Job: the upper half of a clamp that holds a drone's carbon arm tube, and in most places also carries a plate above it. Datum: the tube's axis, with y across and z up.

- Tube: octagonal, 22 mm wide and 30 high, corners bevelled by 6, all eight edges rounded to a radius of 3.4, wall 1. It must not be crushed.
- Lower half: upward faces at z = −0.1, with M3 threads at y = ±17.7.
- Plate: underside at z = 20, with 3.4 mm holes at y = ±9.5, screwed from above.
- Neighbouring clamps stand at least 20 mm apart along the tube, between centres.
- Load: the tube pushes up with 490 N at full rotor thrust.
- Outdoors; 1,920 a year.

One outline can do everything here, so the part is milled from 6061-T6 at a constant 6.5 mm thickness and anodised. It fits the 20 mm pitch with room for tools.

The inside follows the upper half of the octagon. The sides are 3.5 mm thick. The ears stop at z = 0.1, so they meet the lower half after a squeeze of 0.2 mm; further tightening then goes from ear to ear and not into the tube.

The blind M3 threads for the plate lie above the tube's bevels. There the metal is 9.5 mm deep on the screw's axis, against 5 mm over the flat top, and the drilled hole needs 7.7 mm.

At 490 N each ear screw takes 245 N, 3.2 mm from the body. On a section 6.5 wide and 5.9 high that bends the ear to about 21 MPa. The sides are weaker: their middle lies 4.95 mm from the screw, and on 6.5 by 3.5 mm that gives 91 MPa of bending and 11 MPa of tension. The sum is about 102 MPa. The flat top is the weakest section: if the tube pushes only at its middle, the screw's lever there is 17.7 mm, and on 6.5 by 5 mm that gives 160 MPa of bending. This is still under the alloy's yield of some 275 MPa.

CAD program (FreeCAD, mm):

```python
"""Clamp cap."""

import FreeCAD as App
import Part
from FreeCAD import Vector

M3 = 3
M3_CORE = 2.5
M3_CLEAR = 3.4
TAP_DEPTH, TAP_RUNOUT = 6, 0.9  # blind M3
CORNER = 3.4  # inside corners of milled fittings
PLATE_GAP = 40
TUBE_W, TUBE_H, TUBE_BEVEL = 22, 30, 6
CLAMP_T, CLAMP_HALF, CLAMP_EAR, CLAMP_EAR_TOP = 6.5, 14.5, 21, 6
CLAMP_SPLIT, CLAMP_BEVEL = 0.1, 2.5
CLAMP_SCREW_Y, PLATE_SCREW_Y = 17.7, 9.5


def mirrored(half):
    """A closed outline from its right half."""
    return [*half, *[(-u, v) for u, v in reversed(half)]]


def prism(outline, length):
    """A (y, z) outline extruded along x, centred on x = 0."""
    points = [Vector(-length / 2, y, z) for y, z in outline]
    face = Part.Face(Part.makePolygon(points + points[:1]))
    return face.extrude(Vector(length, 0, 0))


def octagon(w, h, bevel, corner, length):
    body = prism(mirrored([(w / 2 - bevel, -h / 2), (w / 2, -h / 2 + bevel),
                           (w / 2, h / 2 - bevel), (w / 2 - bevel, h / 2)]), length)
    return body.makeFillet(corner, [e for e in body.Edges if e.BoundBox.XLength > length / 2])


def tapped(depth=TAP_DEPTH):
    """A blind M3 hole, from z = 0 down."""
    drilled = depth + TAP_RUNOUT
    tip = 0.3 * M3_CORE
    thread = Part.makeCylinder(M3 / 2, depth, Vector(0, 0, -depth))
    core = Part.makeCylinder(M3_CORE / 2, TAP_RUNOUT, Vector(0, 0, -drilled))
    point = Part.makeCone(0, M3_CORE / 2, tip, Vector(0, 0, -drilled - tip))
    return thread.multiFuse([core, point]).removeSplitter()


ear_hole = M3_CLEAR

top = PLATE_GAP / 2
cap = prism(mirrored([(CLAMP_EAR, CLAMP_SPLIT), (CLAMP_EAR, CLAMP_EAR_TOP), (CLAMP_HALF, CLAMP_EAR_TOP),
                      (CLAMP_HALF, top - CLAMP_BEVEL), (CLAMP_HALF - CLAMP_BEVEL, top)]), CLAMP_T)
cap = cap.cut(octagon(TUBE_W, TUBE_H, TUBE_BEVEL, CORNER, 2 * CLAMP_T))
for side in (-1, 1):
    cap = cap.cut(Part.makeCylinder(ear_hole / 2, top, Vector(0, side * CLAMP_SCREW_Y, 0)))
    cap = cap.cut(tapped().translated(Vector(0, side * PLATE_SCREW_Y, top)))

result = cap.removeSplitter()
Part.show(result)
```
